Twelve a year. This shaft carries a camera yoke in front of its roll motor.

Distances run back from the motor housing's front face. Two angular contact bearings, 40 mm bore and 12 wide, start at 1 mm, with a 4 mm spacer between them; their inner rings are 47 mm across. Behind them, at 29 mm, the rotor's cup-shaped hub bears on the rear ring. The hub's floor lies at 60 mm, with four 3.4 mm holes on a 31 mm circle. Its screws must clamp the bearings and pass on the torque.

In front, the yoke has a 68.06 mm recess 3 mm deep, whose floor lies 9 mm ahead of the housing, and six 5.5 mm holes on a 56 mm circle.

The yoke and camera put 68 N m of bending on the bearings, and the motor gives up to 6.7 N m. A wiring loom crosses through the middle and needs at least 18 mm.

The bearings fix the journal at 40 mm and the loom asks for a hollow shaft. With a 22 mm bore, 68 N m gives only 12 MPa, so aluminium is strong enough and saves weight. I choose 7075-T6 for its threads.

A flange 68 mm across and 8 thick centres in the yoke's recess, and has six M5 threads. It stops 1 mm short of the housing. Behind it a 43.5 mm shoulder meets the front bearing's inner ring only.

The journal ends at 59.85 mm, 0.15 short of the hub's floor. Four M3 screws in its end therefore pull the hub against the bearings, not against the shaft. The torque passes by friction on the rear ring's face, about 21 mm from the axis, so at peak each screw's share is 6.7 / (4 × 0.021) = 80 N.

Journal, shoulder and cable way are turned in one chucking, which keeps them true to one another.

The part in CadQuery (millimetres):

```python
"""Roll shaft."""

import cadquery as cq

FLANGE_Z = -9
DRAW = 0.15

# A direct drive. Its z runs backward from the motor housing's front face, so the output flange lies below zero
BORE = 40  # of the two bearings
WIDTH = 12
SPAN = 4  # between them
STACK = 23
HOLLOW = 22  # cable way through the shaft
FLANGE = 68
PCD = 56
BOLTS = 6

floor = 1 + 2 * WIDTH + SPAN
seat = floor + 7
end = seat + STACK + 7
tip = end - 6
hub_pcd = (BORE + HOLLOW) / 2

PRESS = 0.01  # a side, on the seats of ball bearings; half of it on journals

bore, r = HOLLOW / 2, BORE / 2 + PRESS / 2
rim, shoulder = FLANGE / 2, r + 1.75
top = tip - DRAW
lead = 0.4  # square outside corners get a lead-in chamfer

part = (
    cq.Workplane("XZ")
    .polyline([
        (bore, FLANGE_Z + lead), (bore + lead, FLANGE_Z),
        (rim - lead, FLANGE_Z), (rim, FLANGE_Z + lead),
        (rim, -1 - lead), (rim - lead, -1),
        (shoulder, -1),
        (shoulder, 1 - lead), (shoulder - lead, 1),
        (r, 1),
        (r, top - lead), (r - lead, top),
        (bore + lead, top), (bore, top - lead),
    ])
    .close()
    .revolve(360, (0, 0), (0, 1))
)

# M5 threads through the flange
flange_holes = (
    cq.Workplane("XY", origin=(0, 0, FLANGE_Z))
    .polarArray(PCD / 2, 45, 360, BOLTS)
    .circle(5 / 2)
    .extrude(-1 - FLANGE_Z)
)

# M3 threads in the hub; a blind one is drilled three pitches deeper
m, pitch, depth = 3, 0.5, 7.5
hub = cq.Workplane("XY", origin=(0, 0, top)).polarArray(hub_pcd / 2, 45, 360, 4)
threads = hub.circle(m / 2).extrude(-depth)
drills = (
    cq.Workplane("XY", origin=(0, 0, top))
    .polarArray(hub_pcd / 2, 45, 360, 4)
    .circle((m - pitch) / 2)
    .extrude(-(depth + 3 * pitch))
)

result = part.cut(flange_holes).cut(threads).cut(drills)
```
